- Tells a driverless truck that a pallet is fully on its forks: the pallet pushes it, and an inductive switch sees it move.
- Datum: its hinge axis, which lies across the truck, 190 mm above the floor and 8 mm out from the fork frame's flat back plate.
- Hinge: a 110 mm long, 14 mm square bar with a 6 mm shoulder screw in each end.
- Pallet: its middle block is 145 mm wide, between 168 and 90 mm below the axis. Fixed stops halt it 17 mm out from the axis.
- Switch: M12, range 8 mm, 80 below the axis, its face 3 mm inward of the axis.
- A light spring, 10 mm across, pushes outward with 6 N, 50 below the axis.
- Once the pallet is home, the stops must take the load, not this part.
- 400 a year; dusty indoor use.

A pallet may arrive hard, so the flap must move out of its way before the stops take over. It is 4 mm S355, laser-cut and folded, with the hinge holes drilled in line afterwards.

- Two ears, 112 mm apart inside, straddle the 110 mm bar.
- A 100 mm wide tongue hangs down 140 mm and ends in a lip that stands 32 mm out from the axis. That is 15 mm past the stops, so the block meets the lip first.
- The flap can swing about 7.8° to the back plate. The lip is then almost 4 mm behind the stops' faces, so a pallet that is home cannot crush it.
- At rest the tongue is 13 mm from the switch, out of range. With the pallet home it is about 4 mm away.
- The ears' upper tails touch the back plate and stop the outward swing. Below them the ears are tapered, to clear the plate.
- An M4 thread takes the screw that locates the spring.

The model, in FreeCAD:

```python
"""Flap."""

import FreeCAD as App
import Part
from FreeCAD import Vector

X, Y, Z = Vector(1, 0, 0), Vector(0, 1, 0), Vector(0, 0, 1)
HEEL_Y = 290
FLAP, FLAP_W, FLAP_L, FLAP_T, FLAP_OUT, FLAP_LIP, FLAP_SPRING_Z = (298, 190), 120, 140, 4, 22, 40, 140  # only the lip stands out past the pallet stops


def outline(points):
    """A closed shape through points."""
    return Part.Face(Part.makePolygon([*points, points[0]]))


def rounded(shape, radius, middles):
    """The shape with a radius on the edges that have these middles."""
    edges = [e for e in shape.Edges if any(e.CenterOfMass.distanceToPoint(m) < 1e-3 for m in middles)]
    return shape.makeFillet(radius, edges)


face, heel = HEEL_Y + FLAP_OUT - FLAP[0], HEEL_Y - FLAP[0]

# ears
w, inner = FLAP_W / 2, FLAP_W / 2 - FLAP_T
ears = outline([Vector(x, y, -24) for x, y in [
    (w, heel), (w, face), (-w, face), (-w, heel),
    (-inner, heel), (-inner, face - FLAP_T), (inner, face - FLAP_T), (inner, heel)]]).extrude(Z * 44)
ears = rounded(ears, FLAP_T, [Vector(x, face - FLAP_T, -2) for x in (-inner, inner)])
ears = rounded(ears, 2 * FLAP_T, [Vector(x, face, -2) for x in (-w, w)])

# only the ears' tails touch the back plate, and stop the swing outward
relief = outline([Vector(-w, y, z) for y, z in [
    (heel, 16), (heel - 1, 16), (heel - 1, -25), (heel + 4, -25), (heel + 1, 0)]]).extrude(X * FLAP_W)
ears = ears.cut(relief)

# tongue, with the lip that the pallet's middle block pushes
tongue = outline([Vector(10 - w, y, z) for y, z in [
    (face - FLAP_T, -24), (face - FLAP_T, -FLAP_L), (heel + FLAP_LIP, -FLAP_L),
    (heel + FLAP_LIP, FLAP_T - FLAP_L), (face, FLAP_T - FLAP_L), (face, -24)]]).extrude(X * (FLAP_W - 20))
tongue = rounded(tongue, FLAP_T, [Vector(0, face, FLAP_T - FLAP_L)])
tongue = rounded(tongue, 2 * FLAP_T, [Vector(0, face - FLAP_T, -FLAP_L)])

flap = ears.fuse(tongue).removeSplitter()
flap = flap.cut(Part.makeCylinder(6.3 / 2, FLAP_W + 2, Vector(-w - 1, 0, 0), X))
flap = flap.cut(Part.makeCylinder(4 / 2, FLAP_T + 2, Vector(0, face - FLAP_T - 1, FLAP_SPRING_Z - FLAP[1]), Y))

result = flap
Part.show(result)
```
